A 3.2 kg battery stands on the floor plate of a bed towing robot, and a sheet-metal clamp lies across its top. Design the upright that holds the clamp at each end. Heights are from the floor plate's top. The battery stands on a 3 mm mat and its top is at 170 mm. Between battery and clamp goes an 8 mm foam cushion, which should end up squeezed by about a third. The plate, 4 mm thick, and the clamp, 2 mm, each have a 6.6 mm hole 97 mm from the battery's centre line. The battery's side is at 90.5 mm, and nothing else keeps it from sliding that way. Sills can jolt it with 5 g. The battery is changed from above. 200 a year, two in each machine.

The cushion sets the height: 8 mm squeezed to 5.5 mm, 31%, puts the clamp at 175.5 mm, so the post is 175.5 mm long.

The holes' centres lie 6.5 mm from the battery's side. A 12 mm round bar therefore stands 0.5 mm off the battery and serves as its side stop as well.

Both ends are tapped M6, 14 mm deep, to suit the 6.6 mm holes. One screw comes up through the floor plate; the other comes down through the clamp, so a battery change needs only the upper one. The thread leaves 3 mm of wall.

A 5 g jolt is 3.2 × 9.81 × 5 = 157 N, and from the side one post takes it all. Even without the clamp's help, 157 N × 87 mm over the tapped foot's 159 mm³ gives only 86 MPa. Aluminium 6061 bar is light, needs no coating indoors, and only has to be sawn and tapped.

The model, in build123d:

```python
"""Battery post."""

from math import acos, sin, tan
from typing import NamedTuple
from build123d import *

UP = (0, 0, 1)
DOWN = (0, 0, -1)
BASE_Z = 144
BASE_T = 4
FLOOR_Z = BASE_Z + BASE_T
BATTERY_H = 167
MAT_T = 3
BATTERY_Z = FLOOR_Z + MAT_T
CUSHION_GAP = 5.5
POST_D = 12
POST_TOP = BATTERY_Z + BATTERY_H + CUSHION_GAP
PITCH = {3: 0.5, 4: 0.7, 5: 0.8, 6: 1, 8: 1.25, 10: 1.5}
CORE = {3: 2.5, 4: 3.3, 5: 4.2, 6: 5, 8: 6.8}
ON_BASE = (Align.CENTER, Align.CENTER, Align.MIN)


class Bore(NamedTuple):
    """A hole from a face. kind: plain, tap, fit (reamed or bored) or recess (flat-bottomed). sink: its mouth's diameter."""
    kind: str
    at: tuple
    way: tuple
    d: float
    depth: float
    through: bool = True
    sink: float = 0
    tap: int = 0
    thread: float = 0


def tapped(at, way, m, thread, through=False, depth=None):
    return Bore("tap", at, way, CORE[m], depth or (thread if through else thread + 2 * PITCH[m]), through, tap=m, thread=thread)


def drill(holes):
    for hole in holes:
        with Locations(Plane(hole.at, z_dir=hole.way)):
            if hole.tap:
                Cylinder(hole.tap / 2, hole.thread, align=ON_BASE, mode=Mode.SUBTRACT)
            if hole.depth > hole.thread:
                Cylinder(hole.d / 2, hole.depth, align=ON_BASE, mode=Mode.SUBTRACT)
            if hole.sink:
                Cone(hole.sink / 2, hole.d / 2, (hole.sink - hole.d) / 2, align=ON_BASE, mode=Mode.SUBTRACT)


def rounded_corner(before, corner, after, r):
    """Start, middle and end of the arc that rounds a corner."""
    a, b = (before - corner).normalized(), (after - corner).normalized()
    half = acos(a.dot(b)) / 2
    return corner + a * r / tan(half), corner + (a + b).normalized() * r * (1 / sin(half) - 1), corner + b * r / tan(half)


def outline(corners, plane=Plane.XY):
    """A face through corners (u, v) or (u, v, radius)."""
    points, arcs, edges = [Vector(c[0], c[1]) for c in corners], [], []
    for k, c in enumerate(corners):
        around = points[k - 1], points[k], points[(k + 1) % len(points)]
        arcs.append(rounded_corner(*around, c[2]) if len(c) > 2 and c[2] else (points[k],))
    for arc, following in zip(arcs, arcs[1:] + arcs[:1]):
        if len(arc) == 3:
            edges.append(Edge.make_three_point_arc(*arc))
        if (following[0] - arc[-1]).length > 1e-6:
            edges.append(Edge.make_line(arc[-1], following[0]))
    return plane * Face(Wire(edges))


def steps(outside, inside=(), edge=0.5):
    """The half section (r, z) of a turned piece from rows (diameter, from, to), with its edges chamfered."""
    inside = inside or [(0, outside[0][1], outside[-1][2])]
    ring = [(d / 2, z) for d, *span in outside for z in span] + [(d / 2, z) for d, *span in inside for z in span][::-1]
    section = []
    for before, corner, after in zip(ring[-1:] + ring, ring, ring[1:] + ring[:1]):
        a, b = Vector(*before) - Vector(*corner), Vector(*after) - Vector(*corner)
        size = min(edge, round(0.35 * min(a.length, b.length), 1))
        if corner[0] and size >= 0.3 and b.cross(a).Z > 0:
            section += [(corner[0] + w.normalized().X * size, corner[1] + w.normalized().Y * size) for w in (a, b)]
        else:
            section.append(corner)
    return section


def turn(section, mode=Mode.ADD):
    revolve(outline(section, Plane.XZ), Axis.Z, mode=mode)


BATTERY_POST = steps([(POST_D, 0, POST_TOP - FLOOR_Z)], edge=0)
POST_TAPS = [tapped((0, 0, 0), UP, 6, 14), tapped((0, 0, POST_TOP - FLOOR_Z), DOWN, 6, 14)]
section = BATTERY_POST
holes = POST_TAPS

with BuildPart() as part:
    turn(section)
    drill(holes)

result = part.part
```
